Background: a grill's single front leg leans outwards and would spread under load. This part ties it to the axle of the two rear wheels.

- Datum: the centreline of the 6 mm axle, midway between the wheels.
- The leg's near face is 323 mm away at the height of the tie. The leg is a tube with an 18 mm bore and a 0.5 mm wall, leaning 20° outwards as it goes down. A 5 mm hole in the near wall has its centre 5 mm above the datum.
- Three 3 mm shelf wires lie across the top of the tie, 150, 299 and 312 mm from the datum.
- Pull: 35 N at most, from weight and dragging together.
- The leg is fitted after the tie is fixed to the axle, without tools.
- Wet grass; 50,000 a year.

A hook lets the leg go on without tools, so the tie is one mild steel wire, 3.5 mm thick, with its end turned 90° down. It lies on top of the axle, runs 4 mm past its centreline and is welded there. The shelf wires are welded on as well, and the whole frame is then zinc plated, so no weld is left bare.

The hook reaches 12 mm below the wire's centreline. Inside the leaning tube its tip comes within 0.05 mm of the near wall, so it takes up the pull almost at once. There 35 N acts on a 12 mm lever, which gives 420 Nmm. On the wire's 4.2 mm³ that is 100 MPa, against a yield of 235.

The bend has a 5 mm centreline radius, over one wire diameter. The rest is straight, so the three shelf wires can lie across it.

The part in FreeCAD (millimetres):

```python
"""Tie wire. The origin is the centre of its welded end, 4 mm past the axle's centreline and 4.7 mm above it; x runs towards the leg, y points down."""

import FreeCAD as App
import Part
from FreeCAD import Vector
from math import atan, cos, degrees, radians, sin, tan

DISH_Z = 343
HOOK_R = 145
TUBE_D, TUBE_T = 19, 0.5
PLAIN_LEAN, WHEEL_LEAN, WHEEL_AZIMUTH = 20, 14, 60
FLAT_Y = 163


def leg_radius(lean, z):
    return HOOK_R - TUBE_D / 2 / cos(radians(lean)) + (DISH_Z - z) * tan(radians(lean))


WHEEL_R = 72
SHIN_LEAN = degrees(atan(tan(radians(WHEEL_LEAN)) * cos(radians(WHEEL_AZIMUTH))))
KNEE_Z = DISH_Z - (FLAT_Y / sin(radians(WHEEL_AZIMUTH)) - leg_radius(WHEEL_LEAN, DISH_Z)) / tan(radians(WHEEL_LEAN))
SHIN_L = (KNEE_Z - WHEEL_R) / cos(radians(SHIN_LEAN))
AXLE_X = FLAT_Y / tan(radians(WHEEL_AZIMUTH)) + SHIN_L * sin(radians(SHIN_LEAN))
AXLE_D = 6
TIE_D = 3.5
WIRE_BEND_R = 5
OVERHANG = 4
SET_DOWN = 0.045
HOOK_L = 12
HOOK_IN = TUBE_T / cos(radians(PLAIN_LEAN)) + HOOK_L * tan(radians(PLAIN_LEAN)) + TIE_D / 2 + 0.05
TIE_Z = WHEEL_R + (AXLE_D + TIE_D) / 2 - SET_DOWN
TIE_ENTRY = leg_radius(PLAIN_LEAN, TIE_Z) - TUBE_D / 2 / cos(radians(PLAIN_LEAN))
TIE_L = AXLE_X + OVERHANG + TIE_ENTRY + HOOK_IN

bend_start = Vector(TIE_L - WIRE_BEND_R, 0, 0)
bend_mid = Vector(TIE_L - WIRE_BEND_R * (1 - sin(radians(45))), WIRE_BEND_R * (1 - cos(radians(45))), 0)
bend_end = Vector(TIE_L, WIRE_BEND_R, 0)
path = Part.Wire([
    Part.LineSegment(Vector(0, 0, 0), bend_start).toShape(),
    Part.Arc(bend_start, bend_mid, bend_end).toShape(),
    Part.LineSegment(bend_end, Vector(TIE_L, HOOK_L, 0)).toShape(),
])
profile = Part.Wire(Part.Circle(Vector(0, 0, 0), Vector(1, 0, 0), TIE_D / 2).toShape())
wire = path.makePipeShell([profile], True, False)

result = wire
Part.show(result)
```
